The lid of a robot's shaker swings up for filling and is pressed shut for shaking. An arm is needed between its hinge, its drive and the lid.

- Datum: the hinge axis, lid shut; "up" along the cup, "out" towards it; mm.
- Hinge: a 5 mm pin in a fork with an 8.6 slot, whose floor is 19 below the axis.
- Drive: a 3 mm link, 0.25 beside the arm on a shoulder screw with an M3 thread 5 long, 14 up and 20 back from the hinge. It pushes straight up with 121 N.
- Lid: 96 across, its centre 76 out, its flat top 29.8 up. Two M3 screws, 54 and 98 out, pass from a round plate on top through the arm into the lid.
- The arm turns 58° at every drink.
- Splashes; 3,000 a year.

The forces lie in one plane but for the link's, which pushes 5.75 mm beside the arm's middle. That twists the arm with only 0.7 N m, which the hinge pin takes, so the arm is a flat shape stood on edge: laser cut from 8 mm 6061-T6, then drilled, reamed, tapped and anodised. In the 8.6 mm slot that leaves 0.3 mm on each side.

The lever of 20 mm against 76 mm turns 121 N into 32 N at the lid's centre. The lid's edge begins 28 mm out, so the arm climbs to the top's level before that and runs on as a bar 6 mm high across the lid.

The bar is weakest where it begins, 26 mm out: 32 N × 50 mm on 8 × 6²/6 = 48 mm³ is 33 MPa, which suits a part that moves at every drink. The 3.4 mm holes for the lid's screws leave 2.3 mm on each side. The hinge hole is reamed to 5.05 mm, and the drive's screw has its M3 thread in the arm itself.

The part in FreeCAD (millimetres):

```python
"""Lid arm, drawn flat: x is up and y is out, and the hinge axis stands at x 86, y 54."""

import FreeCAD as App
import Part
from FreeCAD import Vector

CLEAR = {2: 2.4, 2.5: 2.9, 3: 3.4, 4: 4.5, 5: 5.5, 6: 6.6, 8: 9}
ROD_Z = 34
HINGE = (86, 54)
LEVER = (100, ROD_Z)
ARM_THICK = 8
HINGE_PIN = 5
CUP_Z = 130
CUP_X = (-64, 108)
LID_R = 48
LID_THICK = 6
SEAL_THICK = 2
ARM_TIP = 6
LID_SCREWS = (-22, 22)
X, Z = Vector(1, 0, 0), Vector(0, 0, 1)


def drill(d, depth, origin, z):
    return Part.makeCylinder(d / 2, depth, origin, z * -1)


LID_TOP = CUP_X[1] + SEAL_THICK - 0.2 + LID_THICK  # the lid's 32 N press the seal, food-grade silicone of 20 Shore A, 0.2 onto the rim


def lid_arm_blank():
    (hx, hz), (lx, lz), tip = HINGE, LEVER, CUP_Z + LID_SCREWS[1] + 8
    points = [(hx - 7, hz - 4), (lx - 3, lz - 6), (lx + 6, lz - 4), (lx + 7, lz + 12), (LID_TOP + ARM_TIP, CUP_Z - LID_R - 4), (LID_TOP + ARM_TIP, tip), (LID_TOP, tip),
              (LID_TOP, CUP_Z - LID_R - 2), (hx + 12, hz + 16), (hx - 7, hz + 6)]
    outline = Part.makePolygon([Vector(x, y, 0) for x, y in points + points[:1]])
    blank = Part.Face(outline).extrude(Z * ARM_THICK)
    corners = [e for e in blank.Edges if e.BoundBox.ZLength > ARM_THICK / 2]
    return blank.makeFillet(2.5, corners)


holes = [
    drill(HINGE_PIN + 0.05, ARM_THICK, Vector(*HINGE, ARM_THICK), Z),
    drill(3, ARM_THICK, Vector(*LEVER, ARM_THICK), Z),
]
for z in LID_SCREWS:
    holes.append(drill(CLEAR[3], ARM_TIP, Vector(LID_TOP + ARM_TIP, CUP_Z + z, ARM_THICK / 2), X))

result = lid_arm_blank().cut(holes)
Part.show(result)
```
